We need a tyre for the drive wheels of an indoor service robot, 400 pieces a year. The wheel's axle runs 82.5 mm above the floor. The rim is a cylinder of 132 mm diameter and 42 mm width, with a lip of 138 mm diameter at each end; one lip is 3 mm thick, the other 4 mm. One lip is a separate cover that is screwed on last, so the tyre can go on from that side.

Each tyre bears 200 N at full load, three times that over a 10 mm sill, and passes on up to 20 N m. It turns on the spot on smooth, mopped floors and must grip without a tread that collects dirt. The opening in the floor plate leaves room for a width of 58 mm.

Grip on smooth floors and a cushion at sills ask for solid, soft rubber. I press it from natural rubber in a two-part mould that parts round the middle of the tread. The shape is simple, so the tool is too.

The outside is 165 mm, twice the axle's height. Over the 132 mm rim that leaves about 16 mm of rubber to soften a sill. The width is 50 mm, inside the opening, with 9 mm round shoulders so that the edges don't catch when the wheel turns on the spot. The tread is plain.

Inside, a 42 mm wide band sits between the rim's lips, which hold it sideways. Beyond the band the bore steps out to clear the lips by at least 0.2 mm, and it widens outward so that the mould's core comes free. The tyre is bonded on. At 20 N m the bond carries 20 / 0.066 = 303 N over some 17,000 mm², next to nothing.

The model, in build123d:

```python
"""Tyre. The wheel's axle lies along z; the origin is in the middle of the tyre, 82.5 mm from the floor."""

from build123d import *

SIDES = (1, -1)  # the tyre's two ends, along z
BREAK = 0.5  # radial clearance over the rim's lips at the tyre's end faces
TYRE_D = 165
TYRE_W = 50
TYRE_SHOULDER = 9
RIM_D = 132
RIM_LIP_D = 138
RIM_HALF = 21
FIT = 0.05  # radial gap between rim and tyre, for the bond


def half_section(points):
    """The (radius, z) outline of a cut that is revolved about the axle."""
    with BuildSketch(Plane.XZ) as section:
        Polygon(*points, align=None)
    return section.sketch


with BuildPart() as tyre:
    Cylinder(TYRE_D / 2, TYRE_W)
    fillet(tyre.edges().filter_by(GeomType.CIRCLE), TYRE_SHOULDER)
    Hole(RIM_D / 2 + FIT)
    for s in SIDES:
        revolve(half_section([(0, s * RIM_HALF), (RIM_LIP_D / 2 + 0.2, s * RIM_HALF), (RIM_LIP_D / 2 + BREAK, s * TYRE_W / 2), (0, s * TYRE_W / 2)]),
                Axis.Z, mode=Mode.SUBTRACT)

result = tyre.part
```
